A brushed motor drives the main brush of a robot vacuum, and you are designing the pinion on its shaft. Production is 200,000 a year, and we have no gear-cutting machines.

Measure from the motor's seat. The shaft is 2.3 mm, knurled, and ends at 12.0. Two screw heads beside it come within 5.5 mm of its axis and reach 4.1 high. The gearbox lid is at 14.5.

The pinion meets an acetal wheel 19.8 mm away: module 0.6, 50 teeth, shift −0.4, from 9.3 to 13.8 high. The stage should reduce by 3.1. The motor runs at 9,000 rpm with 8 mN m, and its driver limits it to 27. The gearbox is greased once, for life. The pinion must stay tight on the shaft in damp air.

Damp air decides the material. Nylon would swell and loosen on the shaft; acetal hardly does. The price is an acetal pair in mesh, which wears faster than acetal on nylon. The load is light, 8 / 4.8 = 1.7 N in normal running and 5.6 N at the limit, but at 4.5 m/s this pair still needs a life test.

Sixteen teeth of module 0.6 with a shift of +0.4 fit the centre distance and give 3.125:1. The teeth are moulded straight, 7.5 mm long, from 6.3 to 13.8. That covers the wheel's whole width and clears the screw heads by 2.2.

The bore is blind, 5.7 deep, so that the shaft's end stops the pinion at the right height as it is pressed on. It is 2.26 mm, 0.04 tight, with a chamfer at its mouth, and the knurl adds grip. Behind the chamfer, about 3.2 mm of plastic surrounds it under the teeth.

The model, in CadQuery:

```python
"""Roller pinion. z = 0 is its lower end, at the bore's mouth, 6.3 above the motor's seat."""

import math
import cadquery as cq

PRESS = 0.04
LEAD_IN = 0.4  # chamfer on bores, sockets and spigots that are fitted by machine
ROLLER_PINION = (0.6, 16, 0.4)
BACKLASH = 0.16  # modules
SECOND_LEVELS = (2.9, 9.3, 13.8, 14.3)
ROLLER_PINION_Z = 6.3
ROLLER_MOTOR = (27.7, 37.8, 10, 2, 2.3, 12, 16, 2.5)


def polar(r, angle):
    return r * math.cos(math.radians(angle)), r * math.sin(math.radians(angle))


def tan(angle):
    return math.tan(math.radians(angle))


def teeth(gear):
    """Involute teeth of 20 degrees, the first one on +x."""
    module, count, shift = gear
    pitch = module * count / 2
    base, tip, root = pitch * math.cos(math.radians(20)), pitch + module * (1 + shift), pitch - module * (1.25 - shift)
    foot = max(root, base)
    mid = foot + 0.45 * (tip - foot)

    def involute(r):
        a = math.acos(min(base / r, 1))
        return math.tan(a) - a

    def half(r):
        return math.degrees((math.pi / 2 + 2 * shift * tan(20) - BACKLASH / 2) / count + involute(pitch) - involute(r))

    def on(k, r, side):
        return polar(r, 360 * k / count + side * half(r))

    profile = cq.Workplane("XY").moveTo(*on(0, root, -1))
    for k in range(count):
        if k > 0:
            profile = profile.lineTo(*on(k, root, -1))
        if foot > root:
            profile = profile.lineTo(*on(k, foot, -1))
        profile = (
            profile.threePointArc(on(k, mid, -1), on(k, tip, -1))
            .lineTo(*on(k, tip, 1))
            .threePointArc(on(k, mid, 1), on(k, foot, 1))
        )
        if foot > root:
            profile = profile.lineTo(*on(k, root, 1))
    return profile.close()


gear = ROLLER_PINION
shaft = ROLLER_MOTOR[4]
depth = ROLLER_MOTOR[5] - ROLLER_PINION_Z
length = SECOND_LEVELS[2] - ROLLER_PINION_Z
bore = shaft - PRESS

wheel = (
    teeth(gear)
    .extrude(length)
    .faces("<Z")
    .workplane(origin=(0, 0, 0))
    .cskHole(bore, bore + 2 * LEAD_IN, 90, depth)
)

result = wheel
```
